Cover the battery plug at the tail of a quadcopter and guide its two leads up to the canopy. Datum: plug centre on the deck's top face, +Y rearward, in mm.

- The deck is 3 thick. Its tab is 31.4 wide and ends at y = 6.7; a 10 wide nub runs on to y = 12.2.
- The plug's flange on the deck is 26 x 9 x 2.5, its body 15.7 x 8.1 and 7 high.
- Two 2.2 x 10 thread-forming screws come up through deck and flange at x = ±10.5. Nothing else holds the plug.
- Leads of 4.5 diameter rise at x = ±3.6.
- The canopy's rim lies 20 above the deck.
- In front, the upper deck, 17 to 20 above this one, ends at y = -5.9, and a post of 6.5 diameter stands between the decks at x = 0, y = -11.

Plugging in pushes the plug upward with about 60 N. Outdoor use, hard landings, 1,500 a year.

The cover also holds the plug down, so it has two bosses, 4.6 mm across, that end on the flange. Each screw reaches 10 − 3 − 2.5 = 4.5 mm into a 1.8 mm pilot hole. With 30 N a screw on π x 2.2 x 4.5 = 31 mm² of thread, the plastic sees 1 MPa.

PC-ABS is tough and moulds well at a 1.5 mm wall. The shape is two bodies in one:

- a low block as wide as the tab, 7.5 mm high at the flanks and rising inward, over the flange;
- a tapering tower, open at the top, round the leads. It is 19.7 mm high, which leaves 0.3 mm under the canopy, and narrows rearward over the nub.

All upright walls lean by 0.8 degrees or more, so the cover leaves a mould that parts at its foot. Two vent slots in each flank, 1.2 mm high, need a side core on each side.

CAD program (build123d, mm):

```python
"""Tail cover. The origin lies on the deck's top face, 57.3 in front of the plug's centre; +Y points rearward, +Z up."""

import functools
import math
from build123d import *

PLATE_T = 3
PAD_T = 2
NODE_GAP = 17
BOTTOM_Z = PAD_T
LOWER_DECK = BOTTOM_Z + PLATE_T
TOP_Z = LOWER_DECK + NODE_GAP
UPPER_DECK = TOP_Z + PLATE_T
TAB_W = 31.4
TAB_Y = 64
NUB_Y = 69.5
WALL = 1.5
TAIL_VENT_Y = [(57.5, 65.5), (67.5, 72)]
TAIL_VENT_H = 1.2
XT60_Y = 57.3
XT60_SCREWS = 21
XT60_FLANGE = (26, 9, 2.5)
COVER_FRONT, COVER_H, COVER_CHAMFER = 50.3, (7.5, 12), 3
COVER_VENTS = (14, 16.5)
COVER_BOSS_D = 4.6
COVER_PILOT = 1.8
UP = (Align.CENTER, Align.CENTER, Align.MIN)
SIDES = (1, -1)
XT60_HOLES = [(side * XT60_SCREWS / 2, XT60_Y) for side in SIDES]


def outline(points, mode=Mode.ADD):
    """A polygon through the points, in whichever sense they run."""
    area = sum(a[0] * b[1] - b[0] * a[1] for a, b in zip(points, [*points[1:], points[0]]))
    return Polygon(*(points if area > 0 else points[::-1]), align=None, mode=mode)


def across(points, x0, x1):
    """A prism along X with a (y, z) outline."""
    with BuildPart() as prism:
        with BuildSketch(Plane.YZ.offset(x0)):
            outline(points)
        extrude(amount=x1 - x0)
    return prism.part


def faceted(facets, inside, inset=0.0):
    """A convex body on z = 0, symmetric about X = 0. Each facet is three of its corners; inset gives the room in it."""
    with BuildPart() as body:
        with Locations((0, 0, -1 if inset else 0)):
            Box(160, 160, 60, align=UP)
        for facet in facets:
            for side in SIDES:
                a, b, c = (Vector(side * x, y, z) for x, y, z in facet)
                normal = (b - a).cross(c - a).normalized()
                normal *= math.copysign(1, normal.dot(a - Vector(inside)))
                if side > 0 or abs(normal.X) > 1e-6:
                    split(bisect_by=Plane(a - normal * inset, z_dir=normal), keep=Keep.BOTTOM)
    return body.part


def crosswise(a, b):
    """The facet through two (y, z) points that runs across the aircraft."""
    return (0, *a), (0, *b), (1, *a)


def lengthwise(a, b):
    """The facet through two (x, z) points that runs fore and aft."""
    return (a[0], 0, a[1]), (b[0], 0, b[1]), (a[0], 1, a[1])


def level(z):
    return crosswise((0, z), (1, z))


TOWER_H = UPPER_DECK - LOWER_DECK - 0.3
COVER_X = TAB_W / 2
COVER_BLOCK = [lengthwise((COVER_X, 0), (COVER_X - 0.2, COVER_H[0])), lengthwise((COVER_X, COVER_H[0]), (5, COVER_H[1])),
               crosswise((COVER_FRONT, 0), (COVER_FRONT + 0.3, 12)), crosswise((TAB_Y, 0), (TAB_Y - 0.3, 12)), crosswise((TAB_Y, 7), (TAB_Y - 3, 12)),
               ((COVER_X, TAB_Y - COVER_CHAMFER, 0), (COVER_X - COVER_CHAMFER, TAB_Y, 0), (COVER_X - 0.3, TAB_Y - COVER_CHAMFER, 12))], (0, XT60_Y, 3)
COVER_TOWER = [((9.8, 53.4, 0), (5.2, 67, 0), (9, 53.4, TOWER_H)), ((5.2, 67, 0), (2.7, NUB_Y, 0), (4.8, 67, TOWER_H)),
               crosswise((NUB_Y, 0), (NUB_Y - 0.3, TOWER_H)), crosswise((51.3, 0), (51.7, TOWER_H))], (0, XT60_Y, 3)


@functools.cache
def tail_cover_hull():
    with BuildPart() as hull:
        add(faceted(*COVER_BLOCK))
        add(faceted([*COVER_TOWER[0], level(TOWER_H)], COVER_TOWER[1]))
    return hull.part


def tail_cover_vents(side, reach=40):
    y0, y1 = TAIL_VENT_Y[0]
    return [across([(y0 - 1, z), (y1 - 1, z), (y1 - 1, z + TAIL_VENT_H), (y0 - 1, z + TAIL_VENT_H)], *sorted((0, side * reach))) for z in COVER_VENTS]


@functools.cache
def tail_cover_room():
    with BuildPart() as room:
        add(faceted(*COVER_BLOCK, WALL))
        add(faceted([*COVER_TOWER[0], level(TOWER_H + 3)], COVER_TOWER[1], WALL))
        with Locations(*[(*hole, XT60_FLANGE[2]) for hole in XT60_HOLES]):
            Cone(COVER_BOSS_D / 2, COVER_BOSS_D / 2 + 0.15, 8, align=UP, mode=Mode.SUBTRACT)
            Cylinder(COVER_PILOT / 2, 5.6, align=UP)
    return room.part


with BuildPart() as cover:
    add(tail_cover_hull())
    for cut in (tail_cover_room(), *tail_cover_vents(1), *tail_cover_vents(-1)):
        add(cut, mode=Mode.SUBTRACT)

result = cover.part
```
